This part fixes a drone's motor to its arm, a 40 mm carbon tube that may not be drilled for it. Datum: the tube's axis under the motor shaft, x outward, z up. The tube ends at x = 35.

On top:

- motor foot: four M4 threads on a 54 mm square
- speed controller: M3 threads at x = -64, y = ±26.5; its 15.6 x 24.6 mm oval spout, centred at x = -59.5, enters the tube from above

Beyond the tube's end, a lamp's 40 mm spigot fills x = 36 to 45. It has a groove 3.4 mm wide and 35 mm in diameter at x = 40, to be held by.

Underneath, a spray drop's flange needs four M3 threads at x = -22 ±16, y = ±5.

Loads are 220 N upward and 12 N m of motor torque. Outdoors, wet. 1,800 a year.

A split ring grips the tube without holes. Ring, deck and clamping lugs share one cross-section, so the mount is a 121 mm length of 6061-T6 extrusion, milled and drilled afterwards. At 1,800 a year the die pays. The machined mount is then anodised, because bare aluminium corrodes where it touches wet carbon.

The ring is 45 mm outside. The deck above it is 64 mm wide and 4 mm thick, and a 26 mm web joins them. Motor screws stand 14 mm outside the web. Half the thrust, 110 N, bends a 54 mm strip of deck there to about 11 MPa.

A 2 mm slit divides the lugs, and two M4 screws close it, at x = -55 and 32. The ring runs on to x = 45, so it grips the lamp's spigot too. An M3 set screw through the deck drops into the spigot's groove.

A 16 x 25 mm oval opening lets the controller's spout through. The lugs end in a flat 35 mm below the axis, tapped for the spray drop.

The part in build123d (millimetres):

```python
"""Motor mount."""

from collections import namedtuple
from build123d import *

BOTH = (1, -1)
CLEAR = {3: 3.4, 4: 4.5, 5: 5.5}  # ISO 273 medium
PITCH = {3: 0.5, 4: 0.7, 5: 0.8, 6: 1}  # ISO 261 coarse
TUBE_D = 40
MOUNT_FROM, MOUNT_TO, MOUNT_D, DECK_W, DECK_TOP, DECK_T, DECK_R = -76, 45, 45, 64, 26, 4, 12
LUG_W, LUG_LOW, SLIT, CLAMP_Z, CLAMP_X = 18, -35, 2, -28.5, (-55, 32)
MOTOR_HOLE = 27
ESC_X = -64
ESC_SCREW_Y = 26.5
SPOUT_HOLE, SPOUT_SLOT = 16, 9  # the lead goes through with its XT90 plug on
LAMP_SCREW_X = 40
LAMP_SCREW = 8
CORNER_DROP_X = -22
HEAD_SCREWS = [(a * 16, b * 5) for a in BOTH for b in BOTH]
Hole_ = namedtuple("Hole_", "at along d depth")
CUT = Mode.SUBTRACT


def rod(d, start, end, mode=Mode.ADD):
    way = Vector(end) - Vector(start)
    with BuildSketch(Plane(start, z_dir=way)) as disc:
        Circle(d / 2)
    extrude(disc.sketch, way.length, mode=mode)


def drill(holes):
    for hole in holes:
        rod(hole.d, hole.at, Vector(hole.at) + Vector(hole.along) * hole.depth, CUT)


def polygon(points, plane=Plane.XY, r=0):
    if sum(a[0] * b[1] - a[1] * b[0] for a, b in zip(points, [*points[1:], points[0]])) < 0:
        points = points[::-1]
    with BuildSketch(plane) as shape:
        Polygon(*points, align=None)
        if r:
            fillet(shape.vertices(), r)
    return shape.sketch


def block(x0, x1, y0, y1, z0, z1, r=0, mode=Mode.ADD):
    extrude(polygon([(x0, y0), (x1, y0), (x1, y1), (x0, y1)], Plane.XY.offset(z0), r), z1 - z0, mode=mode)


def spout_slot(z0, z1, d=SPOUT_HOLE, mode=CUT):
    with BuildSketch(Plane.XY.offset(z0)) as oval, Locations((ESC_X + SPOUT_SLOT / 2, 0)):
        SlotCenterToCenter(SPOUT_SLOT, d)
    extrude(oval.sketch, z1 - z0, mode=mode)


def clamp_section(deck):
    """The extruded section of a tube clamp, with or without the motor's deck."""
    with BuildSketch() as section:
        Circle(MOUNT_D / 2)
        with Locations((0, LUG_LOW / 2)):
            RectangleRounded(LUG_W, -LUG_LOW, 1)
        if deck:
            with Locations((0, DECK_TOP - DECK_T / 2)):
                RectangleRounded(DECK_W, DECK_T, 0.5)
            Rectangle(26, DECK_TOP, align=(Align.CENTER, Align.MIN))
        Circle(TUBE_D / 2, mode=CUT)
    return section.sketch


HEAD_TAP, HEAD_DRILL = 7.5, 10


def clamp_holes(places, head_x):
    holes = [Hole_((x, LUG_W / 2, CLAMP_Z), (0, -1, 0), d, depth) for x in places for d, depth in ((CLEAR[4], LUG_W / 2), (4, LUG_W))]
    return holes + [Hole_((head_x + x, y, LUG_LOW), (0, 0, 1), d, depth) for x, y in HEAD_SCREWS for d, depth in ((3, HEAD_TAP), (3 - PITCH[3], HEAD_DRILL))]


MOTOR_SCREWS = [(a * MOTOR_HOLE, b * MOTOR_HOLE) for a in BOTH for b in BOTH]
ESC_SCREWS = [(ESC_X, s * ESC_SCREW_Y) for s in BOTH]
LAMP_THREAD = Hole_((LAMP_SCREW_X, 0, DECK_TOP), (0, 0, -1), 3, LAMP_SCREW)

with BuildPart() as piece:
    extrude(Plane.YZ.offset(MOUNT_FROM) * clamp_section(True), MOUNT_TO - MOUNT_FROM)
    with BuildSketch(Plane.XY.offset(DECK_TOP)), Locations(((MOUNT_FROM + MOUNT_TO) / 2, 0)):
        Rectangle(MOUNT_TO - MOUNT_FROM + 2, DECK_W + 2)
        RectangleRounded(MOUNT_TO - MOUNT_FROM, DECK_W, DECK_R, mode=CUT)
    extrude(amount=-DECK_T - 0.5, mode=CUT)
    drill([Hole_((x, y, DECK_TOP), (0, 0, -1), CLEAR[d], DECK_T + 1) for d, places in ((4, MOTOR_SCREWS), (3, ESC_SCREWS)) for x, y in places])
    spout_slot(0, DECK_TOP)
    block(MOUNT_FROM, MOUNT_TO, -SLIT / 2, SLIT / 2, LUG_LOW, 0, mode=CUT)
    drill([*clamp_holes(CLAMP_X, CORNER_DROP_X), LAMP_THREAD])

result = piece.part
```
